Process gas, argon or clean air, enters our vacuum coater through its rear panel. Design the fitting that joins the customer's hose outside to the machine's hose inside. Both hoses are polyurethane, 8 mm outside and 5 mm bore. The inner one is pushed on by 12 mm and held by an ear clip. A dosing valve further on meters the gas, so the flow is small.

The panel is 1.5 mm sheet. Its hole is 16.3 mm across, with a flat 7.15 mm above the centre. Outside, the machine gets rolled about and knocked, so the customer's nozzle must not stand exposed. Whoever fits it can get a spanner only to the inside. We need 30 a year.

The fitting is a bulkhead nozzle with a 4 mm bore from end to end. Everything but one flat is round, so it is turned from bar, in free-cutting stainless steel 303, which will not rust into the gas.

A 24 mm head bears on the panel's outside. Behind it an M16 x 1.5 shank, 14 mm long, holds panel, washer and thin nut: 1.5 + 3 + 8 = 12.5 mm. A flat milled 7 mm from the axis fits the D-shaped hole. Without it the round head would spin while the nut is tightened from inside.

The inner nozzle is 6 mm across, to stretch a 5 mm hose so that it grips. It tapers to 5 mm at its tip, where the hose starts, and is 16 mm long, for 12 mm of hose. The outer one lies in a well 16 mm wide and 7 mm deep, level with the head's face, so that a knock from the side meets the rim. The head stands only 10 mm out.

The outer nozzle is a barb: 5 mm across at the tip, 6.5 mm at 2.5 mm behind it, then a sharp step down to 5.5 mm as far as the well's floor. On a square end 6 mm across, a 5 mm hose couldn't be started, and the well has no room for pincers to close a clip, so on 7 mm of smooth nozzle nothing would hold the hose against a tug. A hose that is tugged off there spills argon into the room, unmetered, and argon can suffocate. The barb leaves a wall of 0.75 mm round the bore behind the step, and 0.5 mm at the tip, as the inner nozzle has. The neck is cut with a hooked tool, which goes in by the 4.75 mm between barb and rim. Pull at a hose on the first piece, under the supply's pressure, before the rest are turned.

CAD program (OpenSCAD, mm):

```openscad
// Gas inlet. Bulkhead nozzle, sunk in its head; M16 x 1.5 through the panel, with a flat against turning.
// z = 0 is the panel's outer face; z points out of the panel, and y up.

$fn = 96;
eps = 0.01;

GAS_FLAT = 7;
GAS_M = 16;
GAS_HEAD = [24, 10];  // diameter, height
GAS_WELL = [16, 7];   // diameter, depth
GAS_BARB = [5, 6.5, 2.5, 5.5];  // outer nozzle: across its tip, across its step, from tip to step, across its neck
GAS_SHANK = 14;
GAS_BACK = 30;
GAS_NOZZLE = 6;
GAS_BORE = 4;

bore = GAS_BORE / 2;
nozzle = GAS_NOZZLE / 2;
shank = GAS_M / 2;
head = GAS_HEAD[0] / 2;
high = GAS_HEAD[1];
well = GAS_WELL[0] / 2;
well_z = high - GAS_WELL[1];
tip = GAS_BARB[0] / 2;
barb = GAS_BARB[1] / 2;
barb_z = high - GAS_BARB[2];
neck = GAS_BARB[3] / 2;

difference() {
    rotate_extrude()
        polygon([
            [bore, -GAS_BACK], [nozzle - 0.5, -GAS_BACK], [nozzle, 1.5 - GAS_BACK], [nozzle, -GAS_SHANK],
            [shank - 1, -GAS_SHANK], [shank, 1 - GAS_SHANK], [shank, 0],
            [head, 0], [head, high - 1], [head - 1, high],
            // well, and the barb that stands in it; its step stays sharp, to hold the hose
            [well, high], [well, well_z], [neck, well_z], [neck, barb_z], [barb, barb_z], [tip, high], [bore, high]
        ]);

    // flat along the shank, up to the head
    translate([-GAS_M / 2, GAS_FLAT, -GAS_SHANK - eps])
        cube([GAS_M, shank - GAS_FLAT + eps, GAS_SHANK + eps]);
}
```
